- The moving handle of a hand rivet nut tool: it turns a squeeze into a pull on a sleeve.
- Datum (mm): pivot axis, x back, z up, handles latched. Swing: 24.4° open, 2.2° further shut.
- Pivot pin 8.96, between walls 19.2 apart that close in by 1.5° a side downward.
- Sleeve 14.92, its axis at x = -14. It has a notch each side of a 9.6 wide waist: roof at z = 8.2, floor 13.2 lower, roof reaching 9.2 from the centre sideways and 6 fore and aft. It must travel 5.5 down and 0.5 up, and be driven both ways.
- Return spring bears underneath at x = 33, z = 0; a fixed stop waits at x = 116, z = 8.5.
- Grip socket starts at x = 126.5, z = 21 and rises 13°: 14.6 x 11.0, tapering to 11.0 x 5.8 at 97 deep.
- Load: 500 N at 178 from the pivot, 7.5 kN on the sleeve. Greased; swarf about.
- 20,000 a year.

The sleeve's notches call for a fork with a cam on each side. The fork's slot is 10 mm wide over the 9.6 mm waist, and each cam is 4 mm wide.

7.5 kN on 8 mm of line contact decides the crest. At R9 the pressure is about 1,960 MPa; at R4 it would be about 2,930, more than steel at 48 HRC should see. An R4 heel on the same centre pushes the sleeve back, and crest and heel together leave 0.2 mm in the notch. The cams' centre is 13.6 mm from the pivot, which gives the 6 mm of travel over the swing.

The lever is drop forged in 42CrMo4, lying flat, with 6° of draft. A T section, with a 13 mm flange and a 6.6 mm web, carries the bending. The hub has 1 mm of stock a side and is milled to 18 mm in the same holding as the cams, because forged faces would be too rough a fit between the walls.

Barbs on the tang hold the grip.

The model, in FreeCAD:

```python
"""Lever."""

from math import cos, radians, sin, tan
import FreeCAD as App
import Part
from FreeCAD import Vector

PIVOT_X = 14
FORGE_DRAFT, FORGE_EDGE, FLANGE_HALF, WEB_HALF = 6, 1.2, 6.5, 3.3
ARM_ROWS = [  # x, underside, flange's underside, top
    (0, -7.4, 1.2, 6.2), (10, -7.4, 2.6, 7.6), (20, -5.6, 5.4, 10.6), (30, -1.3, 10.2, 15.8), (40, 4.2, 16.3, 22.4),
    (50, 9.4, 21, 26.6), (60, 11.4, 22.1, 27.4), (70, 10.7, 21.7, 26.8), (80, 10.2, 21, 25.9),
    (90, 10.3, 20.2, 25), (100, 10.9, 19.9, 24.6), (110, 12, 20.2, 24.9), (120, 13.7, 21.1, 25.8)]
LEVER_TANG = [(4, 5.7, 7.5), (97, 3.1, 5.7)]  # x, half height, half width in the grip's frame
TANG_TEE = [(4.6, FLANGE_HALF), (3.3, 5.6)]  # its flange's thickness and half width
GRIP_RIB = [  # x, top, thickness, half width: widens the flange for the grip
    (-9, 5.5, 3.7, 5.5), (-7, 5.5, 3.9, 7.5), (4, 5.4, 3.9, 7.5), (60, 3.9, 3.1, 6.4), (72, 3.4, 2.8, 5)]
PANEL_AT, PANEL_SIZE, PANEL_TILT, PANEL_DEPTH = (74, 16.1), (27.5, 5.5), -3.5, 0.5
FORK_HALF, FORK_GAP, FORK_ROOT, ROOT_FLANK = 9, 10, 6.2, 75
CHEEK_STOCK = 1  # forged on each side of the fork, which is milled to run between the head's walls
HUB_OUTLINE, HUB_CORNERS = [(-21, -7.5), (-17.5, 10.5), (12, 9), (12, -9.5)], [5, 4, 8, 9]  # as forged, with stock round the cams
HUB_REACH, HUB_FLANK, HUB_EDGE, LEVER_HOLE = 12, 50, 1.5, 9.1
CAM_ARM, CAM_SINK, CAM_RISE = 13.1, 3.5, 11  # the common centre of crest and heel, ahead of and below the pivot with the lever CAM_RISE open
CREST_R, HEEL_R, CAM_SPAN = 9, 4, 22
CAM_NECK_R, CAM_NECKS = 3.5, (5.2, 3.6)  # how far the necks lie behind heel and crest
UPPER_GRIP_AT = (140.5, 21)
UPPER_GRIP_RISE = 13
TIP_LEAD = 2.5
BARB_SHARES, BARB, BARB_LENGTH, BARB_HALF = (0.2, 0.42, 0.64), 0.8, 7, 3  # along the tang
UPPER_GRIP = App.Placement(
    Vector(UPPER_GRIP_AT[0], 0, UPPER_GRIP_AT[1]), App.Rotation(Vector(0, 1, 0), -UPPER_GRIP_RISE))
LEVER_TANG_AT = App.Placement(Vector(-PIVOT_X, 0, 0), App.Rotation()) * UPPER_GRIP


def between(a, b, share):
    return a + (b - a) * share


def taper_at(rows, share):
    """The row that lies this share of the way between a taper's two ends."""
    return [between(a, b, share) for a, b in zip(*rows)]


def polar(length, angle):
    return Vector(length * cos(radians(angle)), 0, length * sin(radians(angle)))


def placed(shape, placement):
    """A copy of a shape, put into a frame."""
    copy = shape.copy()
    copy.Placement = placement
    return copy


def mirrored(shape):
    """The same shape on the other side of the parting."""
    return shape.mirror(Vector(0, 0, 0), Vector(0, 1, 0))


def slab(wire, half):
    """A side outline raised straight to both sides of the parting."""
    return Part.Face(wire).translated(Vector(0, -half, 0)).extrude(Vector(0, 2 * half, 0))


def side_polygon(points):
    """A closed polygon in the parting plane."""
    return Part.makePolygon([Vector(x, 0, z) for x, z in [*points, points[0]]])


def corner_arc(before, corner, after, radius):
    """Start, middle and end of the arc that rounds a corner."""
    back, ahead = (before - corner).normalize(), (after - corner).normalize()
    half_angle = back.getAngle(ahead) / 2
    setback = radius / tan(half_angle)
    inward = (back + ahead).normalize()
    return corner + back * setback, corner + inward * (radius / sin(half_angle) - radius), corner + ahead * setback


def outline(points, radii):
    """A closed polygon, its corners rounded by one radius each."""
    following = [*points[1:], points[0]]
    arcs = [corner_arc(points[k - 1], points[k], following[k], radii[k]) for k in range(len(points))]
    edges = []
    for k, arc in enumerate(arcs):
        if radii[k] > 0:
            edges.append(Part.Arc(*arc).toShape())
        edges.append(Part.LineSegment(arc[2], arcs[(k + 1) % len(arcs)][0]).toShape())
    return Part.Wire(edges)


def pad(side, radii, half, taper, edge):
    """A convex side outline raised to both sides of the parting, with draft and rounded edges."""
    inset = half * tan(radians(taper))
    base = [Vector(x, 0, z) for x, z in side]
    top = []
    for k, corner in enumerate(base):
        back = (base[k - 1] - corner).normalize()
        ahead = (base[(k + 1) % len(base)] - corner).normalize()
        top.append(corner + (back + ahead) * (inset / sin(back.getAngle(ahead))) + Vector(0, -half, 0))
    top_radii = [max(radius - inset, 0) for radius in radii]
    solid = Part.makeLoft([outline(base, radii), outline(top, top_radii)], True, True)
    top_face = min(solid.Faces, key=lambda face: face.CenterOfMass.y)
    solid = solid.makeFillet(edge, top_face.Edges)
    return solid.fuse(mirrored(solid))


def tip_waste(tang):
    """Taken off a tang's end, for draft and as the grip's lead-in."""
    x, high, half = tang[1]
    side = [(x - TIP_LEAD, 2 * half), (x + half, 2 * half)]
    points = [(x - 0.1, 0), *side, *[(u, -v) for u, v in side[::-1]]]
    wire = Part.makePolygon([Vector(u, v, -2 * high) for u, v in [*points, points[0]]])
    return Part.Face(wire).extrude(Vector(0, 0, 4 * high))


def barbs(frame, tang, taper):
    """Saw teeth on both edges of a tang: the grip slides on over their ramps and hangs on their steep faces."""
    side = [(0, -2), (0, BARB), (1.5, BARB), (BARB_LENGTH, -0.5), (BARB_LENGTH, -2)]
    tooth = pad(side, [0] * len(side), BARB_HALF, taper, 0.3)
    rows = [taper_at(tang, share) for share in BARB_SHARES]
    return [
        placed(
            tooth,
            frame
            * App.Placement(Vector(0, 0, 0), App.Rotation(Vector(1, 0, 0), turn))
            * App.Placement(Vector(x, 0, high), App.Rotation()),
        )
        for x, high, _ in rows
        for turn in (0, 180)
    ]


def section(x, top, side, bottom, radius):
    """A symmetrical section across the lever, rounded at all corners off the middle."""
    points = [(0, top), *side, (0, bottom), *[(-y, z) for y, z in side[::-1]]]
    radii = [0, *[radius] * len(side)] * 2
    return outline([Vector(x, y, z) for y, z in points], radii)


def tee_section(x, bottom, under, top, flange):
    """The lever's T, with draft to both sides of the parting."""
    slope = tan(radians(FORGE_DRAFT))
    side = [(flange, top - flange * slope), (flange, under + (flange - WEB_HALF) * slope),
            (WEB_HALF, under), (WEB_HALF, bottom + WEB_HALF * slope)]
    return section(x, top, side, bottom, FORGE_EDGE)


def rib_section(x, top, thick, half):
    """The two ribs that widen the flange under the grip."""
    fall = half * tan(radians(FORGE_DRAFT))
    side = [(half, top - fall), (half, top - thick + fall / 2)]
    return section(x, top, side, top - thick - fall / 2, 0.8)


def slot(length, width, y):
    """A slot's outline along x, with round ends."""
    r = width / 2
    c = length / 2 - r
    return Part.Wire([
        Part.LineSegment(Vector(-c, y, r), Vector(c, y, r)).toShape(),
        Part.Arc(Vector(c, y, r), Vector(c + r, y, 0), Vector(c, y, -r)).toShape(),
        Part.LineSegment(Vector(c, y, -r), Vector(-c, y, -r)).toShape(),
        Part.Arc(Vector(-c, y, -r), Vector(-c - r, y, 0), Vector(-c, y, r)).toShape(),
    ])


def lever_forging():
    """As forged, with stock round the cams and on the cheeks."""
    sections = [tee_section(*row, FLANGE_HALF) for row in ARM_ROWS]
    for k in range(10):
        (x, high, _), (thick, flange) = taper_at(LEVER_TANG, k / 9), taper_at(TANG_TEE, k / 9)
        sections.append(placed(tee_section(x, -high, high - thick, high, flange), LEVER_TANG_AT))
    forging = Part.makeLoft(sections, True, False, False, 8)
    forging = forging.cut(placed(tip_waste(LEVER_TANG), LEVER_TANG_AT))
    ribs = [placed(rib_section(*row), LEVER_TANG_AT) for row in GRIP_RIB]
    forging = forging.fuse(Part.makeLoft(ribs, True, True))
    for barb in barbs(LEVER_TANG_AT, LEVER_TANG, FORGE_DRAFT):
        forging = forging.fuse(barb)
    forging = forging.fuse(pad(HUB_OUTLINE, HUB_CORNERS, FORK_HALF + CHEEK_STOCK, FORGE_DRAFT, HUB_EDGE))
    floor, rise = WEB_HALF - PANEL_DEPTH, PANEL_DEPTH + 0.1
    spread = 2 * rise * tan(radians(40))
    length, width = PANEL_SIZE
    panel = Part.makeLoft(
        [slot(length, width, -floor), slot(length + spread, width + spread, -floor - rise)], True, True)
    panel_frame = App.Placement(
        Vector(PANEL_AT[0], 0, PANEL_AT[1]), App.Rotation(Vector(0, 1, 0), -PANEL_TILT))
    return forging.cut(placed(panel, panel_frame)).cut(placed(mirrored(panel), panel_frame))


def fork_root():
    """Corners of the slot's root, from below to above: a wedge that points at the cams."""
    back = HUB_REACH / tan(radians(ROOT_FLANK)) - FORK_ROOT
    return [(back, -HUB_REACH), (-FORK_ROOT, 0), (back, HUB_REACH)]


def cam_neck(start, heading, behind, flank):
    """Start, middle and end of a neck's arc behind a cam, and the end of the flank that follows."""
    corner = start + polar(behind, heading)
    end = corner + polar(HUB_REACH, flank)
    return corner_arc(start, corner, end, CAM_NECK_R), end


def cam_waste():
    """All that lies in front of the cams and their necks, with the pivot at the origin and the cams on -x."""
    centre, span = Vector(-CAM_ARM, 0, -CAM_SINK), sin(radians(CAM_SPAN))
    heel_start, heel_end = centre + polar(HEEL_R, 180), centre + polar(HEEL_R, 270 + CAM_SPAN)
    crest_start, crest_end = centre + polar(CREST_R, 90 + CAM_SPAN), centre + polar(CREST_R, 90 - CAM_SPAN)
    tip_r = (HEEL_R - CREST_R * span) / (1 - span)
    tip_centre = centre + polar(CREST_R - tip_r, 90 + CAM_SPAN)
    tip = tip_centre + polar(tip_r, 180)
    heel_neck, low = cam_neck(heel_end, CAM_SPAN, CAM_NECKS[0], -HUB_FLANK)
    crest_neck, high = cam_neck(crest_end, -CAM_SPAN, CAM_NECKS[1], HUB_FLANK)
    front_high, front_low = Vector(-2 * CAM_ARM, 0, high.z), Vector(-2 * CAM_ARM, 0, low.z)
    curves = [
        Part.LineSegment(low, heel_neck[2]),
        Part.Arc(*heel_neck[::-1]),
        Part.LineSegment(heel_neck[0], heel_end),
        Part.Arc(heel_end, centre + polar(HEEL_R, 225 + CAM_SPAN / 2), heel_start),
        Part.LineSegment(heel_start, tip),
        Part.Arc(tip, tip_centre + polar(tip_r, 135 + CAM_SPAN / 2), crest_start),
        Part.Arc(crest_start, centre + polar(CREST_R, 90), crest_end),
        Part.LineSegment(crest_end, crest_neck[0]),
        Part.Arc(*crest_neck),
        Part.LineSegment(crest_neck[2], high),
        Part.LineSegment(high, front_high),
        Part.LineSegment(front_high, front_low),
        Part.LineSegment(front_low, low),
    ]
    return slab(Part.Wire([curve.toShape() for curve in curves]), FORK_HALF)


cam_frame = App.Placement(Vector(0, 0, 0), App.Rotation(Vector(0, 1, 0), CAM_RISE))
cheek = (
    Part.Face(side_polygon(HUB_OUTLINE))
    .translated(Vector(0, -FORK_HALF, 0))
    .extrude(Vector(0, -CHEEK_STOCK, 0))
)
fork = slab(
    side_polygon([*fork_root(), (-2 * CAM_ARM, HUB_REACH), (-2 * CAM_ARM, -HUB_REACH)]),
    FORK_GAP / 2,
)
hole = Part.makeCylinder(LEVER_HOLE / 2, 4 * FORK_HALF, Vector(0, -2 * FORK_HALF, 0), Vector(0, 1, 0))

result = (
    lever_forging()
    .cut(cheek)
    .cut(mirrored(cheek))
    .cut(placed(cam_waste(), cam_frame))
    .cut(placed(fork, cam_frame))
    .cut(hole)
    .removeSplitter()
)
Part.show(result)
```
